This axle joins the two opposed cranks of an elliptical trainer and drives a belt pulley between them. From the frame's centre plane, two 6005 bearings (25 x 47 x 12 mm) have their outer faces at 26 mm on each side; a steel pulley flange with a 30.2 mm bore sits from 42 to 48 mm on the right, and the cranks, 15 mm thick with 25 mm bores and keyways for 8 x 7 x 14 keys, have their inner faces at 72 mm, the right one behind a 1 mm shim, and are each held by an M8 end bolt with a washer and by an M8 screw that clamps the slit bore. On the left a steel tube, 32 mm outside and 26 mm inside, fills the 46 mm between bearing and crank; a like tube, 28 mm long, stands between the bearings' inner rings. Each crank pin puts up to 600 N on its crank at 240 mm radius, 135 mm from the centre plane; 2,000 axles are needed a year.

The torque is 600 N x 0.24 m = 144 N m, with bending from the overhung pins. The weakest place is the keyseat at the crank's inner face. Treated as a 21 mm round it sees about 143 MPa, so S355 is strong enough, and it can be welded to the pulley flange.

I turn it in steps. Bearing seats are 25.01 mm for a press fit, relieved to 24.7 mm between them, which shortens the press for the right bearing, as it comes on from the left end. A 32 mm collar stops the right bearing at 26 mm and the flange at 42 mm; the flange sits on a 30 mm step. The crank seats are 24.98 mm, so cranks slide on.

The keyseats are milled 4 mm deep on opposite sides, which sets the cranks at 180 degrees. The axle ends 0.5 mm inside each crank's outer face, so the end bolt's washer presses on the crank. Both ends are tapped M8, and the axle is blackened after welding.

CAD program (CadQuery, mm):

```python
"""Crank axle."""

import cadquery as cq

SIDES = -1, 1
TAP_DRILL = {3: 2.5, 4: 3.3, 5: 4.2, 6: 5, 8: 6.8, 10: 8.5}
CRANK_Y = 72
CRANK_T = 15
HOUSING_Y = 26
COLLAR_D = 32
HUB_SEAT_D = 30
SHIM = (35, 25, 1)  # DIN 988, behind the right crank and its key
CRANK_KEY = (8, 7, 14, 4, 3.3)
PULLEY_W = 26
PULLEY_WALL = 4
HUB_T = 6
B6005 = (25, 47, 12, 32)
BETWEEN = HOUSING_Y - B6005[2]
WAIST = 24.7, -BETWEEN, BETWEEN  # relief between the bearings' seats
AXLE_END = CRANK_Y + CRANK_T - 0.5
PULLEY_Y = HOUSING_Y + PULLEY_W
HUB_SHOULDER = PULLEY_Y - PULLEY_WALL - HUB_T
SEAT_D = B6005[0] + 0.01  # k5
AXLE_STEPS = [
    (24.98, -AXLE_END, -HOUSING_Y - 1),
    (SEAT_D, -HOUSING_Y - 1, HOUSING_Y),
    (COLLAR_D, HOUSING_Y, HUB_SHOULDER),
    (HUB_SEAT_D, HUB_SHOULDER, CRANK_Y - SHIM[2]),
    (24.98, CRANK_Y - SHIM[2], AXLE_END),
]
THREAD_DEPTH, DRILL_DEPTH = 18, 24


def tapped_end(d, z, way):
    end = cq.Workplane("XY", origin=(0, 0, z))
    thread = end.circle(d / 2).extrude(-way * THREAD_DEPTH)
    drill = end.circle(TAP_DRILL[d] / 2).extrude(-way * DRILL_DEPTH)
    return thread.union(drill)


def sleeve(d, bore, start, end):
    return cq.Workplane("XY", origin=(0, 0, start)).circle(d / 2).circle(bore / 2).extrude(end - start)


def outline(steps, edge=0.5):
    """Diameters and lengths along a stepped shaft, with its outer corners chamfered."""
    sizes, points = [0, *(step[0] for step in steps), 0], []
    for before, (d, start, end), after in zip(sizes, steps, sizes[2:]):
        points += [(max(d - 2 * edge, before), start), (d, start + edge)] if d > before else [(d, start)]
        points += [(d, end - edge), (max(d - 2 * edge, after), end)] if d > after else [(d, end)]
    return list(dict.fromkeys(points))


def revolved(points):
    profile = [(d / 2, z) for d, z in [(0, points[0][1]), *points, (0, points[-1][1])]]
    return cq.Workplane("XZ").polyline(profile).close().revolve(360, (0, 0, 0), (0, 1, 0))


width, _, _, depth, _ = CRANK_KEY
axle = revolved(outline(AXLE_STEPS)).cut(sleeve(30, *WAIST))
for way in SIDES:
    keyway = (
        cq.Workplane("YZ", origin=(-way * (B6005[0] / 2 - depth), 0, 0))
        .center(0, way * (CRANK_Y + CRANK_T / 2))
        .slot2D(CRANK_T + width, width, 90)
        .extrude(-way * 10)
    )
    axle = axle.cut(tapped_end(8, way * AXLE_END, way)).cut(keyway)

result = axle
```
